- One of two identical, opposed pistons that turn an actuator's upright pinion.
- Datum: the pinion's axis where it crosses the 220 bore's axis, with the pistons fully in.
- Pinion: module 6, 16 teeth, 25°, shift 0.3, tip radius 55.8, teeth 138 high. It turns 96°, so the stroke is 80.4.
- The two pistons stop on each other 85 from the pinion's axis. The outer stop is a ring, 198 to 215 across, at 199.4.
- Seal: O-ring 211 × 5. Guide ring: 12 wide, 1.6 thick, centred at 109.5. The bore is honed to 196.5 and widens beyond.
- Rack support: a 75 × 84 block with a flat base 90 from the bore's axis, centred 41 beyond the pinion. Two 10.1 pegs, 5.5 long, stand 45 apart.
- Spring plate: 187.7 across, seated at 103.
- Air to 8 bar gives 30.4 kN; the teeth carry 22 kN.
- 1,000 a year.

Head and rack are one A356 sand casting, which saves a bolted joint on every piston. Chills at the rack make its metal sound before the teeth are cut.

- The 218.6 head clears the bore by 0.7 all round, so the guide ring touches it and the head doesn't. The seal groove, 211.6 across, leaves 4.2 for the 5 mm cord.
- The arm is 170 long. Its tip meets a raised pad on the other piston exactly when both stand 85 from the pinion.
- Seven tooth gaps with rounded roots cover the stroke. Two flutes core out the arm's back, yet leave 17.7 mm under the roots.
- A web sweeps round the pinion from rack to head, and two cheeks brace the rack.
- A pocket with 0.35 mm of play holds the support block.
- A 188 pocket in the outer face takes the spring plate.

At 22 kN the tooth flanks bear about 410 MPa. That is high for cast aluminium, so wear must be tested.

The part in build123d (millimetres):

```python
"""Piston. X runs outward along the bore's axis from the stop pad's face, and Z is up; with the pistons fully in, the pinion's axis is at x = -85."""

import math
from build123d import *

EDGE = 0.5  # edge break on machined pieces
BORE_D = 220
MODULE, TEETH, SHIFT, PRESSURE_ANGLE = 6, 16, 0.3, 25
BACKLASH = 0.15  # on pinion and rack each
PITCH_R = MODULE * TEETH / 2
RACK_FILLET = 0.32 * MODULE
TOOTH_PITCH = math.pi * MODULE
RACK_LINE = PITCH_R + MODULE * SHIFT
OVERTRAVEL = 3
OVERRUN = PITCH_R * math.radians(OVERTRAVEL)
BAND_PLAY = 0.5
PISTON_X = 85  # stop pad to pinion, with the pistons together
PISTON_D, CROWN_X, PISTON_LENGTH, PISTON_CHAMFER = 218.6, 2, 34, 1.5
RING_GROOVE_D, RING_GROOVE_W = 211.6, 5.7
PISTON_GROOVE_X = 6
WEAR_RING_W, WEAR_RING_X, WEAR_RING_D = 12, 24.5, 216.6  # it stands 0.6 proud of the head, and runs to the end of the honed bore
POCKET_D, POCKET_X = 188, 18
DISH_D, DISH_DEPTH = 150, 1.5  # the crown is left as cast inside the plate's seat
ARM_LENGTH = 2 * PISTON_X
ARM_BACK_R, ARM_HALF_W, CAST_DRAFT, ARM_BLEND, ARM_CORNER = 105, 70, 1, 3, 10
RACK_X = -PISTON_X - OVERRUN  # the tooth that faces the pinion when the valve is just closed
RACK_GAPS = range(-5, 2)  # tooth gaps, counted from that tooth
WEB_R, WEB_START, WEB_END_Y = 61, 46, 38
CHEEK_T, CHEEK_ROOT_Y = 14, -37
FLUTE_FLOOR, FLUTE_W, FLUTE_PITCH = -78, 12, 48  # at the head; at the rack's tip 17.7 are left under the roots, 1.3 tooth depths
STOP_PAD_D, STOP_PAD_Y = 38, 80
BLOCK_L, BLOCK_W, BLOCK_CORNER, BLOCK_FLOOR, BLOCK_PLAY = 75, 84, 5.5, 90, 0.35
BLOCK_X = -PISTON_X - 41
BLOCK_RIB = 2
BLOCK_CELL = 7
PEG_HOLE = 10
PEG_HOLE_DEPTH = 7
PEG_PITCH = 5 * (BLOCK_CELL + BLOCK_RIB)


def tan(degrees):
    return math.tan(math.radians(degrees))


def corners_at(sketch, *points):
    """The sketch's vertices that lie nearest to these points."""
    return [sketch.vertices().sort_by_distance((*p, 0))[0] for p in points]


def piston_casting(stock=0):
    """The piston as it is cast; stock stands on every face that is machined."""
    lean = tan(CAST_DRAFT) if stock else 0
    tip, tooth_top, centre = -ARM_LENGTH - stock, -(RACK_LINE - MODULE), -PISTON_X
    with BuildPart() as piston:
        with BuildSketch(Plane.YZ.offset(CROWN_X)) as arm:
            Circle(ARM_BACK_R)
            Rectangle(2 * ARM_BACK_R, 2 * ARM_HALF_W, mode=Mode.INTERSECT)
            with Locations((WEB_END_Y + MODULE, 0)):
                Rectangle(BORE_D, BORE_D, align=(Align.MIN, Align.CENTER), mode=Mode.SUBTRACT)
            fillet(arm.vertices().sort_by(Axis.X)[:2], ARM_CORNER)
            with Locations((CHEEK_ROOT_Y, 0)):  # two cheeks brace the rack
                RectangleRounded(BORE_D, 2 * (ARM_HALF_W - CHEEK_T), ARM_CORNER, align=(Align.MIN, Align.CENTER), mode=Mode.SUBTRACT)
            with Locations((-ARM_BACK_R, 0)), GridLocations(0, FLUTE_PITCH, 1, 2):  # two flutes along the back core the arm out
                SlotOverall(2 * (ARM_BACK_R + FLUTE_FLOOR), FLUTE_W, mode=Mode.SUBTRACT)
        extrude(amount=tip - CROWN_X, taper=CAST_DRAFT)
        with BuildSketch() as side:  # the web sweeps from the rack round the pinion
            web = (centre + WEB_START, -math.sqrt(WEB_R**2 - WEB_START**2))
            rack = [(tip, tooth_top + stock / 2), (web[0], tooth_top + stock / 2 + (web[0] - tip) * lean)]
            with BuildLine():
                Polyline((centre + WEB_R, 0), (CROWN_X, WEB_END_Y), (CROWN_X, -BORE_D), (tip, -BORE_D), *rack, web)
                RadiusArc(web, (centre + WEB_R, 0), -WEB_R)
            make_face()
        extrude(amount=BORE_D, both=True, mode=Mode.INTERSECT)
        with BuildSketch() as section:
            rim, dish = PISTON_D / 2 + stock, POCKET_X - DISH_DEPTH
            head = (CROWN_X, rim), (dish, rim + 2 * dish * lean), (PISTON_LENGTH + stock, rim)
            corner = (POCKET_X + stock, POCKET_D / 2 - stock - 3 * POCKET_X * lean)
            Polygon((CROWN_X, 0), *head, (PISTON_LENGTH + stock, POCKET_D / 2 - stock), corner,
                    (POCKET_X + stock, DISH_D / 2 + stock), (dish, DISH_D / 2 - DISH_DEPTH), (dish, 0), align=None)
            if stock:
                fillet(corners_at(section, corner), ARM_BLEND)
        revolve(axis=Axis.X)
        crown = piston.faces().filter_by(Plane.YZ).sort_by_distance((CROWN_X, STOP_PAD_Y, 0))[0]
        fillet(crown.inner_wires()[0].edges(), ARM_BLEND)
        with BuildSketch(Plane.YZ.offset(CROWN_X)):
            with Locations((STOP_PAD_Y, 0)):
                Circle(STOP_PAD_D / 2)
        extrude(amount=-CROWN_X - stock, taper=30)
    return piston.part


def piston_grooves():
    """Where each groove of the head starts, its width and its diameter."""
    return [(PISTON_GROOVE_X, RING_GROOVE_W, RING_GROOVE_D), (WEAR_RING_X - (WEAR_RING_W + BAND_PLAY) / 2, WEAR_RING_W + BAND_PLAY, WEAR_RING_D)]


with BuildPart() as piston:
    add(piston_casting())
    with BuildSketch():
        r, c = PISTON_D / 2, PISTON_CHAMFER
        for x, width, d in piston_grooves():
            with Locations((x, d / 2)):
                Rectangle(width, r - d / 2, align=(Align.MIN, Align.MIN))
        Polygon((PISTON_LENGTH, r - c), (PISTON_LENGTH, r), (PISTON_LENGTH - c, r), align=None)
        Polygon((CROWN_X, r - EDGE), (CROWN_X + EDGE, r), (CROWN_X, r), align=None)
        Polygon((PISTON_LENGTH, POCKET_D / 2), (PISTON_LENGTH, POCKET_D / 2 + c), (PISTON_LENGTH - c, POCKET_D / 2), align=None)
    revolve(axis=Axis.X, mode=Mode.SUBTRACT)

    with BuildSketch() as gaps:  # the rack's tooth gaps, with round roots
        mouth = (TOOTH_PITCH / 2 + BACKLASH) + 2 * MODULE * tan(PRESSURE_ANGLE)
        with Locations(*[(RACK_X + (k + 0.5) * TOOTH_PITCH, MODULE - RACK_LINE) for k in RACK_GAPS]):
            Trapezoid(mouth, 2.25 * MODULE, 90 - PRESSURE_ANGLE, rotation=180, align=(Align.CENTER, Align.MIN))
        fillet(gaps.vertices().group_by(Axis.Y)[0], RACK_FILLET)
    extrude(amount=ARM_HALF_W, both=True, mode=Mode.SUBTRACT)

    with BuildSketch(Plane.XZ.offset(BLOCK_FLOOR)):
        with Locations((BLOCK_X, 0)):
            RectangleRounded(BLOCK_L + 2 * BLOCK_PLAY, BLOCK_W + 2 * BLOCK_PLAY, BLOCK_CORNER + BLOCK_PLAY)
    extrude(amount=BORE_D / 2 - BLOCK_FLOOR, mode=Mode.SUBTRACT)
    with Locations(Plane.XZ.offset(BLOCK_FLOOR)), Locations((BLOCK_X, 0)), GridLocations(PEG_PITCH, 0, 2, 1):
        CounterSinkHole(PEG_HOLE / 2, PEG_HOLE / 2 + EDGE, PEG_HOLE_DEPTH, 90)

result = piston.part
```
